Under a low hood, a brake gives off about 125 W, and a fan must blow fresh air over it without drawing the warm air back. Your part holds the fan and parts the two sides.

Datum: the point on the roof plate below the fan's axis, at its outlet face; x runs toward the brake.

- Fan: 60 x 60 x 25 mm, 57 mm bore, four M4 screws at 50 mm pitch, axis 38 mm up, body on the -x side.
- Brake: 94 mm across, 48 mm high, at x = 132.
- Fresh air slots in the roof end at x = -28. The hood's screw lugs begin at x = 6.
- Hood inside: y from -105 to 157 at the roof, walls leaning in by 4 degrees, ceiling at 71, edges rounded to 13 mm.
- The roof has M4 threads at x = -12, y = -54 and 106.
- A 4 mm cable crosses to the brake near y = 63, z = 45.

300 a year.

To keep warm air from coming back, the bracket is a bulkhead across the whole hood. Its rim follows the hood's inside with a gap of 1.5 mm: 257 mm wide near the roof, 249 mm at the top and 69.5 mm high, with rounded upper corners. The hood can then be lifted off without catching.

It is laser-cut from 3 mm aluminium sheet with a single fold. The cut gives the sloping rim and every hole at once, and the light sheet rides on a lifted carriage. The 20 mm foot points toward the fan's side, away from the hood's lugs, and two 4.5 mm holes take its screws beside the fan.

The air passes a 56 mm opening, 1 mm smaller than the fan's bore, with four 4.5 mm holes round it at 50 mm pitch. A 12 mm hole has room for a grommet round the brake's cable, so the sheet's edge cannot cut it and little air leaks back.

CAD program (build123d, mm):

```python
"""Fan bracket. A bulkhead right across the hood, so that the fan draws only fresh air.

The origin lies 75 mm from the brief's datum toward -y, so the fan's axis is at y = 75 here; x and z agree.
"""

import math
from build123d import *

LIFTED = 155
BASE_Z = 36 + LIFTED
BASE_T = 6
WALL_H = 553
ROOF_T = 6
FLOOR_Z = BASE_Z + BASE_T
ROOF_Z = FLOOR_Z + WALL_H
CARRIAGE_Y = (-25, 227)
ROLLER_AT = (600, 75)
HOOD_Y = (-33, 235)
HOOD_Z = (ROOF_Z + 2, ROOF_Z + 80)
HOOD_T = 3
HOOD_DRAFT = 4
HOOD_EDGE = 16
FAN_X = 468
FAN_H = 38
FAN_PITCH = 50
FAN_BORE = 57
BULKHEAD_T, BULKHEAD_FOOT, BULKHEAD_GAP, BULKHEAD_CABLE_HOLE = 3, 20, 1.5, (138, 45)
Z = Vector(0, 0, 1)
SIDES = (-1, 1)


def sin(degrees):
    return math.sin(math.radians(degrees))


def tan(degrees):
    return math.tan(math.radians(degrees))


def line(points, close=True):
    """A wire through (x, y) or (x, y, corner radius)."""
    corners = []
    for k, point in enumerate(points):
        here = Vector(*point[:2])
        if len(point) == 2 or not point[2]:
            corners.append([here])
            continue
        back, ahead = ((Vector(*points[(k + step) % len(points)][:2]) - here).normalized() for step in (-1, 1))
        half = back.get_angle(ahead) / 2
        corners.append([here + back * point[2] / tan(half), here + (back + ahead).normalized() * point[2] * (1 / sin(half) - 1), here + ahead * point[2] / tan(half)])
    edges = []
    for k, corner in enumerate(corners):
        if len(corner) == 3:
            edges.append(Edge.make_three_point_arc(*corner))
        following = corners[(k + 1) % len(corners)][0]
        if (close or k + 1 < len(corners)) and (following - corner[-1]).length > 1e-6:
            edges.append(Edge.make_line(corner[-1], following))
    return Wire(edges)


def outline(points, plane=Plane.XY):
    """A sketch with that rim, facing along the plane's normal."""
    area = sum(a[0] * b[1] - a[1] * b[0] for a, b in zip(points, [*points[1:], points[0]]))
    return plane * Face(line(points if area > 0 else points[::-1]))


def both(half):
    return -half, half


def folded(points, thickness, plane, radius=None):
    """The section of a folded sheet: the points lie on one face, and the metal is on their left."""
    radius = radius or thickness
    ways = [(Vector(*b) - Vector(*a)).normalized() for a, b in zip(points, points[1:])]
    near, far = [], []
    for point, a, b in zip(points, [ways[0], *ways], [*ways, ways[-1]]):
        other = Vector(*point) + Z.cross(a + b) * thickness / (1 + a.dot(b))
        turn = a.cross(b).Z
        radii = (0, 0) if abs(turn) < 1e-9 else (radius + thickness, radius) if turn > 0 else (radius, radius + thickness)
        near.append((*point, radii[0]))
        far.append((other.X, other.Y, radii[1]))
    return outline(near + far[::-1], plane)


def holes(diameter, spots, plane=Plane.XY, depth=3000):
    """Holes that reach that far to each side of the plane."""
    with Locations(plane), Locations(*spots):
        Hole(diameter / 2, depth)


FAN_SCREWS = [(y, z) for y in both(FAN_PITCH / 2) for z in both(FAN_PITCH / 2)]
FAN_FOOT_SCREWS = [(FAN_X - 12, sum(CARRIAGE_Y) / 2 + y) for y in both(80)]

inside, knee = HOOD_T + BULKHEAD_GAP, 10
top = HOOD_Z[1] - inside - ROOF_Z - ROOF_T
low, high = ([HOOD_Y[s > 0] - s * (inside + (ROOF_Z + ROOF_T + z - HOOD_Z[0]) * tan(HOOD_DRAFT)) for s in SIDES] for z in (knee, top))
rim = [(low[0], 0), (low[1], 0), (low[1], knee), (high[1], top, HOOD_EDGE - inside), (high[0], top, HOOD_EDGE - inside), (low[0], knee)]
with BuildPart() as part:
    extrude(folded([(-BULKHEAD_FOOT, 0), (BULKHEAD_T, 0), (BULKHEAD_T, top)], BULKHEAD_T, Plane.XZ, 4), HOOD_Y[1], both=True)
    extrude(outline(rim, Plane.YZ), BULKHEAD_FOOT, both=True, mode=Mode.INTERSECT)
    holes(FAN_BORE - 1, [(ROLLER_AT[1], FAN_H)], Plane.YZ)
    holes(4.5, [(ROLLER_AT[1] + y, FAN_H + z) for y, z in FAN_SCREWS], Plane.YZ)
    holes(12, [BULKHEAD_CABLE_HOLE], Plane.YZ)
    holes(4.5, [(x - FAN_X, y) for x, y in FAN_FOOT_SCREWS])

result = part.part
```
